This piece closes the floor to the right of the balance in a dispensing cabinet, where solvent may drip. The bay is 265 mm wide between a side rail and a beam, and 620 mm deep between front and rear rails. As built, its width varies from 0.7 mm under to 0.5 mm over. Rail and beam have nut slots for M5, centred 25 mm below their tops. Corner brackets reach 40 mm along the side rail from both ends, between 7 and 43 mm below its top. Eight hoses rise through a bought grommet for a 35 mm hole, centred 30 mm from the side rail and 155 mm from the front rail. Slotted shims of 0.8 to 2 mm are at hand. It bears little more than a resting hand. One per machine, 20 a year.

Dripped solvent should stay on a closed surface, so I fold one sheet of 1.5 mm 5052 into an upside-down tray and powder coat it.

The pan is 263.5 mm wide. It lies against the side rail, and the 1.5 mm left at the beam is filled with a chosen shim at each screw. It therefore drops into the narrowest bay and is still held firmly in the widest.

The side flanges are 42 mm high, and their screw holes lie 29 mm below the top face, which puts that face 4 mm above the rails. The flanges stop 50 mm short of each end, so they miss the 40 mm brackets. Front and rear edges have 10 mm lips that stiffen them. Two screws a side, 400 mm apart, are enough for the small load.

The part in FreeCAD (millimetres):

```python
"""Right deck pan, drawn face down about its middle: the top face lies on z = 0, x runs to the side rail and y to the front rail."""

import math
import FreeCAD as App
import Part
from FreeCAD import Vector

WIDTH, DEPTH = 1000, 720
STAND_H = 640
FOOT_GAP = 35
PROFILE = 50
HALF = PROFILE / 2
INNER_X = WIDTH / 2 - PROFILE
SIDE_RAIL = DEPTH - 2 * PROFILE
CABINET_Z = STAND_H + FOOT_GAP
DECK_Z = CABINET_Z + PROFILE
SHEET = 1.5
PAN_TOP, PAN_FLANGE, PAN_LIP, PAN_NOTCH = DECK_Z + 4, 42, 10, 47
RIGHT_PAN_SCREWS = (-200, 200)
PAN_GAP = 1.5
GROMMET_HOLE = 35
HOSE_HOLE = (420, 205)
BASE_X = 40
BASE_W = 290
CLEAR = {3: 3.4, 4: 4.5, 5: 5.5, 6: 6.6, 8: 9}
X, Y, Z = Vector(1, 0, 0), Vector(0, 1, 0), Vector(0, 0, 1)


def polar(radius, degrees):
    return radius * math.cos(math.radians(degrees)), radius * math.sin(math.radians(degrees))


def holes(points, d, depth, up=Z):
    """Holes that start at points, in a face that looks toward up."""
    return [Part.makeCylinder(d / 2, depth, Vector(*p), up * -1) for p in points]


def flange(a, b, out, inward, t, leg):
    """A bend of radius t and its flat leg, on the sheet's edge a to b. These lie on the face that becomes the inside."""
    a, b = Vector(*a), Vector(*b)

    def rim(r, turn):
        u, v = polar(r, turn - 90)
        return a + out * u + inward * (t + v)

    on = inward * leg
    inside = Part.Arc(rim(t, 0), rim(t, 45), rim(t, 90)).toShape()
    flat = Part.makePolygon([rim(t, 90), rim(t, 90) + on, rim(2 * t, 90) + on, rim(2 * t, 90)])
    outside = Part.Arc(rim(2 * t, 90), rim(2 * t, 45), rim(2 * t, 0)).toShape()
    edge = Part.makeLine(rim(2 * t, 0), rim(t, 0))
    section = Part.Face(Part.Wire([inside] + flat.Edges + [outside, edge]))
    return section.extrude(b - a)


def tray(width, depth, t, height_x, height_y, short=0):
    """A sheet on z = 0 with flanges folded up at both ends of x and of y; those on x stop short of the corners."""
    x, y = width / 2 - 2 * t, depth / 2 - 2 * t
    sheet = Part.makeBox(2 * x, 2 * y, t, Vector(-x, -y, 0))
    flanges = []
    for s in (-1, 1):
        flanges.append(flange((s * x, short - y, t), (s * x, y - short, t), X * s, Z, t, height_x - 2 * t))
        flanges.append(flange((-x, s * y, t), (x, s * y, t), Y * s, Z, t, height_y - 2 * t))
    return sheet.multiFuse(flanges).removeSplitter()


RIGHT_PAN_W = INNER_X - BASE_X - BASE_W / 2 - PAN_GAP
width = RIGHT_PAN_W
depth = SIDE_RAIL - 2
screws = RIGHT_PAN_SCREWS
hose_hole = (HOSE_HOLE[0] - INNER_X + RIGHT_PAN_W / 2, DEPTH / 2 - HOSE_HOLE[1])

pan = tray(width, depth, SHEET, PAN_FLANGE, PAN_LIP, PAN_NOTCH)
cuts = holes([(width / 2, y, PAN_TOP - CABINET_Z - HALF) for y in screws], CLEAR[5], width, X)
cuts += holes([(*hose_hole, SHEET)], GROMMET_HOLE, SHEET)
for hole in cuts:
    pan = pan.cut(hole)

result = pan
Part.show(result)
```
